Please design the aileron for a survey drone's left wing. Datum: the hinge's inboard end; distances run outward along the hinge, in mm.

It fills a bay 314 long, with 1 free at each end. To continue the wing's section, it is 12.0 thick at the hinge inboard and 7.8 outboard. The trailing edge lies 47 behind the hinge and 3.7 below it inboard, 29 behind and 2.4 below outboard. It turns ±20° on a fixed carbon rod of 2 diameter, pushed through from the inboard end after the aileron is in place. The wing's ribs stand 1.3 beyond each end and carry the rod.

An aluminium horn, 2.5 thick, enters from below at 145 along the hinge. Its foot runs from 2 to 13 behind the hinge line and ends 1 above it. Its pushrod acts 15 below the hinge line. A stalled servo puts 0.66 N m on the horn; the air puts about 3 N on the surface at 20 m/s. The part lives outdoors and gets knocked in transit. 300 a year.

Air load is only 245 Pa x 312 x 38 mm = 2.9 N, so stiffness and light weight matter more than strength. I print a hollow wedge in PA12 with 0.9 mm walls, open at both ends behind the hinge so the loose powder comes out. It is then painted.

The nose is a half round centred on the hinge line, so the gap to the wing stays the same through the whole ±20°.

The rod needs support only in places. There is a solid block of 14 mm at each end and one of 7 mm at the horn, all bored 2.2 mm to turn freely on the 2 mm rod. The blocks that the rod meets later have lead-ins, because it is pushed in blind. Small bosses stand out 0.8 mm at each end and keep the aileron centred between the ribs.

The horn's slot is 2.7 mm wide, which leaves a thin glue line on each side, and the solid block round it takes the 0.66 N m.

The model, in CadQuery:

```python
"""Left aileron. The origin is the hinge's inboard end; outward is -x, y is forward and z up. It is drawn as the right one, along +x, and mirrored at the end."""

import math
import cadquery as cq

CAMBER, CAMBER_AT, WING_THICK, EDGE_HALF = 0.03, 0.4, 0.12, 0.45  # the section
WING_LE = 83
JOINT_TE = -115
OUTER = [(0, WING_LE, JOINT_TE), (660, 46, -56)]
AILERON_ROOT, AILERON_END = (93, -60), (405, -50)  # span and y of the hinge's two ends
END_GAP = 1
HINGE_PIN_D = 2
BALL_STAND = 3.6
HORN_T = 2.5
HORN_LONG = 16
AILERON_HORN = (150, 15)
FAR = 1500


def block(x=(-FAR, FAR), y=(-FAR, FAR), z=(-FAR, FAR)):
    """A box between limits; a limit left out is open."""
    size = (x[1] - x[0], y[1] - y[0], z[1] - z[0])
    return cq.Workplane("XY").box(*size, centered=False).translate((x[0], y[0], z[0]))


def about(middle, size):
    return middle - size / 2, middle + size / 2


def between(rows, at):
    """The row at a place between two stations."""
    a, b = rows
    return tuple(u + (v - u) * (at - a[0]) / (b[0] - a[0]) for u, v in zip(a, b))


def thickness(s):
    """NACA four-digit half thickness at the share s of the chord; 1 at its thickest."""
    return 10 * (0.2969 * math.sqrt(s) - 0.126 * s - 0.3516 * s**2 + 0.2843 * s**3 - 0.1036 * s**4)


def mean_line(s):
    return 1 - ((s - CAMBER_AT) / (CAMBER_AT if s < CAMBER_AT else 1 - CAMBER_AT)) ** 2


def foil_at(station, y):
    """Height of the mean line, and half the thickness, at y."""
    chord = station[1] - station[2]
    s = (station[1] - y) / chord
    return CAMBER * chord * mean_line(s), WING_THICK * chord / 2 * thickness(s) + EDGE_HALF * s**3


def funnel(d, mouth, wide=0.5):
    """The lead-in of a hole of diameter d."""
    return (
        cq.Workplane("XY", origin=(mouth, 0, 0))
        .polyline([(-0.05, 0), (-0.05, d / 2 + wide + 0.05), (wide + 0.05, d / 2 - 0.05), (wide + 0.05, 0)])
        .close()
        .revolve(360, (0, 0), (1, 0))
    )


AILERON_LONG = math.dist(*((x, y, foil_at(between(OUTER, x), y)[0]) for x, y in (AILERON_ROOT, AILERON_END)))
AILERON_ENDS = [
    (at, foil_at(between(OUTER, x), y)[1], y - between(OUTER, x)[2], foil_at(between(OUTER, x), y)[0])
    for at, (x, y) in ((0, AILERON_ROOT), (AILERON_LONG, AILERON_END))
]


def flap(start, end, inset=0):
    """A round nose on the hinge line, and a wedge behind it."""
    sections = []
    for at in (start, end):
        x, r, chord, drop = between(AILERON_ENDS, at)
        short = 1 - (inset - 0.2) / (r - EDGE_HALF) if inset else 1
        r, edge = r - inset, 0.3 if inset else EDGE_HALF
        sections.append(
            cq.Workplane("YZ", origin=(x, 0, 0))
            .moveTo(0, r)
            .threePointArc((r, 0), (0, -r))
            .lineTo(-chord * short, -drop * short - edge)
            .lineTo(-chord * short, -drop * short + edge)
            .close()
            .val()
        )
    return cq.Workplane(obj=cq.Solid.makeLoft(sections, True))


# Hollow, open at both ends behind the hinge, with a block for the horn.
horn_x, horn_reach = AILERON_HORN[0] - BALL_STAND - HORN_T / 2, AILERON_HORN[1]
blocks = [(-2, 14), (AILERON_LONG - 14, AILERON_LONG + 2), about(horn_x, 7)]
hollow = flap(-1, AILERON_LONG + 1, 0.9)
for x, y in zip(blocks, ((-5, 20), (-5, 20), (-16, 3))):
    hollow = hollow.cut(block(x, y))
aileron = flap(0, AILERON_LONG).cut(hollow)

# The horn's slot: its plate, and its foot toward +z
slot_x = about(horn_x, HORN_T + 0.2)
aileron = aileron.cut(block(slot_x, (-13.1, -1.9), (-horn_reach, HORN_LONG + 0.1 - horn_reach)))
aileron = aileron.cut(block(slot_x, (-13.1, 4), (-4 - horn_reach, HORN_LONG - 4 - horn_reach)))

# The pin is pushed right through, along x, and each block after the first has a lead-in.
pin_hole = HINGE_PIN_D + 0.2
aileron = aileron.cut(cq.Workplane("YZ", origin=(-1, 0, 0)).circle(pin_hole / 2).extrude(AILERON_LONG + 2))
for x in blocks[1:]:
    aileron = aileron.cut(funnel(pin_hole, x[0], 0.7))

for x in ((-5, 0.01), (AILERON_LONG - 0.01, AILERON_LONG + 5)):
    aileron = aileron.cut(block(x))
for a, b in ((0.2 - END_GAP, 1), (AILERON_LONG - 1, AILERON_LONG + END_GAP - 0.2)):
    aileron = aileron.union(cq.Workplane("YZ", origin=(a, 0, 0)).circle(5 / 2).circle(pin_hole / 2).extrude(b - a))

result = aileron.mirror("YZ")
```
